A gas strut helps to lift a mower's cutting deck. Its lower eye sits well inboard of the bracket that must hold it, with a swinging lever in between. This part bridges the gap.

- Datum: the inner face of a 6 mm steel bracket with a 9 mm hole, open from behind.
- The strut's eye is 20 mm wide, with its middle 93 mm from the datum, in line with the hole. It turns on a 12 mm pin.
- The pin's inner end is flat, has an M8 thread and lies 53 mm from the datum. This part must hold the pin square.
- The lever sweeps past; stay within 18 mm of the axis.
- The strut pushes with up to 200 N across the axis.
- Wet and dusty. 400 a year.

The strut acts 93 mm out, so the bracket end sees 200 N × 93 mm = 18.6 N m. A round post of 22 mm with a 9 mm hole carries that at 18 MPa. Strength is no issue, and free-cutting steel is the easiest to turn and drill.

The post is 81 mm long. It stops 2 mm short of the eye, whose near side is 83 mm from the datum, so the pin stands out only as far as it must. A 12 mm counterbore runs from that end to a floor at 53 mm, and holds the pin over 28 mm.

One long M8 screw passes through bracket and post into the pin. It pulls the pin onto the floor and the post onto the bracket together. To keep the foot closed it needs about 6 kN, well within an M8. The part is zinc-plated, with the fit masked.

The part in CadQuery (millimetres):

```python
"""Strut post. Reaches in from the bracket, past the swinging lever, and holds the strut's lower pin."""

import cadquery as cq

TIE = 30
TIE_WALL = 2
BRACKET_Y = 388
ROD_Y = 322
STRUT_PIN_D = 12
STRUT_POST_D = 22
CLEAR = {3: 3.4, 4: 4.5, 5: 5.5, 6: 6.6, 8: 9, 10: 11, 12: 13, 16: 17}


def ring(bore, d, length, edge=0.5):
    """The profile of a plain sleeve with its edges broken."""
    a, b = bore / 2, d / 2
    return [(a + edge, 0), (b - edge, 0), (b, edge), (b, length - edge), (b - edge, length), (a + edge, length), (a, length - edge), (a, edge)]


STRUT_PIN_Y = ROD_Y + TIE / 2 - TIE_WALL
STRUT_POST_L, STRUT_POST_FLOOR = BRACKET_Y - ROD_Y + TIE / 2, BRACKET_Y - STRUT_PIN_Y
STRUT_POST = [*ring(CLEAR[8], STRUT_POST_D, STRUT_POST_L)[:5], (STRUT_PIN_D / 2 + 0.5, STRUT_POST_L), (STRUT_PIN_D / 2, STRUT_POST_L - 0.5), (STRUT_PIN_D / 2, STRUT_POST_FLOOR),
              (CLEAR[8] / 2, STRUT_POST_FLOOR), (CLEAR[8] / 2, 0.5)]

result = cq.Workplane("XZ").polyline(STRUT_POST).close().revolve(360, (0, 0), (0, 1))
```
